In a circuit breaker, short circuits are answered by a small electromagnet in each of three poles. Needed is the iron core inside its coil.
- Datum: the front face of the steel yoke that carries the core. The yoke is 2 mm thick, with a 4 mm hole; behind it 4 mm are free.
- Coil: 8 turns, 8.1 mm bore, 10.5 mm long, against the yoke.
- Armature: 12 mm wide, hinged 17 mm above the core's axis. It must land 12 mm in front of the datum, on a 0.2 mm polyester disc stuck to the core's end.
- Pull: the latch needs 68 N mm at 220 to 280 A (estimate, to be tested), so 68 / 17 = 4 N at the core.
- The core must not work loose under the armature's blows.
- Quantity: 9,000 a year.

A plain round core with a smaller spigot is enough, and such a stepped shape is made for cold heading: no chips, and little time for each of 9,000 pieces. C10C heads easily, and with so little carbon it is also a good soft magnet. It is zinc plated.

The body is 8 mm in diameter, which fills the coil's bore with 0.1 mm of play and gives the pole 50 mm² of face. Its length is 12 - 0.2 = 11.8 mm, so that the disc brings the landing to 12. The disc keeps iron off iron; without it the armature could stick after the current has gone. The core stands 1.3 mm out of the coil, so the armature lands on it and not on the copper.

The 4 mm spigot passes the yoke and is upset behind it to a head of 5.5 x 0.8 mm, well within the 4 mm of room. The shoulder seats on the yoke's face. A riveted joint has no thread that blows could loosen.

The part in CadQuery (millimetres):

```python
"""Trip core, drawn as riveted to the yoke. It is made with a plain spigot 3.5 long, whose end is upset to the head only behind the yoke."""

import cadquery as cq

SHEET = 2
TRIP_CORE_D = 8
TRIP_CORE_Y = (-36, -24)
TRIP_SPIGOT = 4
TRIP_STAKE = (5.5, 0.8)
RESIDUAL_GAP = 0.2
TRIP_CORE_L = TRIP_CORE_Y[1] - TRIP_CORE_Y[0] - RESIDUAL_GAP

head, high = TRIP_STAKE
result = (
    cq.Workplane("XY")
    .circle(TRIP_CORE_D / 2)
    .extrude(TRIP_CORE_L)
    .faces("<Z")
    .workplane()
    .circle(TRIP_SPIGOT / 2)
    .extrude(SHEET)
    .faces("<Z")
    .workplane()
    .circle(head / 2)
    .extrude(high)
)
```
